A piston rod drives a slotted plate through this end piece. The rod must push and pull, but never force the plate sideways. Datum: the rod's end face, distances forward in mm.
- Rod: 9 mm nose with an M5 thread in its end, for an ISO 10642 countersunk screw, head 11.2 mm.
- Plate: a 4.5 mm web from 2 to 6.5, with a slot 10.4 wide that is open below; its edges are chamfered 0.8. Recesses on both sides of the web are 19 wide. The plate's front face is at 10.5, and nothing may stand out of it.
- Float wanted: 0.2 mm radially, and about the same along the rod.
- Assembly: the plate is lowered on while the rod may stand 2 mm off along its axis.
- Force: 491 N pushing, 413 N pulling.
- 3,000 a year, greased, indoors.

A spool does this: a neck in the slot, with a flange on each side of the web. It is turned from 11SMnPb30, which suits a small part with several diameters, and zinc plated.

The neck is 10 mm across, so it floats 0.2 mm radially in the 10.4 mm slot. It is 4.7 mm long for the 4.5 mm web. The 18 mm flanges fit the recesses with 0.5 mm a side and reach well past the slot.

The rear flange is 2 mm thick and pushes. The front one pulls and is 3.5 mm thick, because the screw's countersink goes almost 3 mm into it. Together that makes 10.2 mm, so the spool ends 0.3 mm behind the plate's face. The flanges' inner rims are chamfered by 1.2 mm. Along the web's chamfered edges another 0.8 mm is added, which makes up the 2 mm that the rod may stand off.

The part in CadQuery (millimetres):

```python
"""Rod bush."""

import cadquery as cq

LEAD_IN = 0.3  # outer rims of the flanges
FORK_WEB = 4.5
SPOOL_D, SPOOL_NECK_D, SPOOL_REAR, SPOOL_FRONT, SPOOL_PLAY = 18, 10, 2, 3.5, 0.2
SPOOL_LEAD = 1.2  # with the web's chamfer, the plate's slot finds a rod that stands 2 off its place
SPOOL_L = SPOOL_REAR + FORK_WEB + SPOOL_PLAY + SPOOL_FRONT
SPOOL_HOLE_D = 5.3
SPOOL_SINK_D = 11.2

# The rod bush: it floats in the plate's slot
neck_end = SPOOL_L - SPOOL_FRONT
rear = (
    cq.Workplane("XY")
    .circle(SPOOL_D / 2)
    .extrude(SPOOL_REAR)
    .faces(">Z").edges().chamfer(SPOOL_LEAD)
    .faces("<Z").edges().chamfer(LEAD_IN)
)
neck = (
    cq.Workplane("XY", origin=(0, 0, SPOOL_REAR))
    .circle(SPOOL_NECK_D / 2)
    .extrude(neck_end - SPOOL_REAR)
)
front = (
    cq.Workplane("XY", origin=(0, 0, neck_end))
    .circle(SPOOL_D / 2)
    .extrude(SPOOL_FRONT)
    .faces("<Z").edges().chamfer(SPOOL_LEAD)
    .faces(">Z").edges().chamfer(LEAD_IN)
)
spool = (
    rear.union(neck)
    .union(front)
    .faces(">Z").workplane()
    .cskHole(SPOOL_HOLE_D, SPOOL_SINK_D, 90)
)

result = spool
```
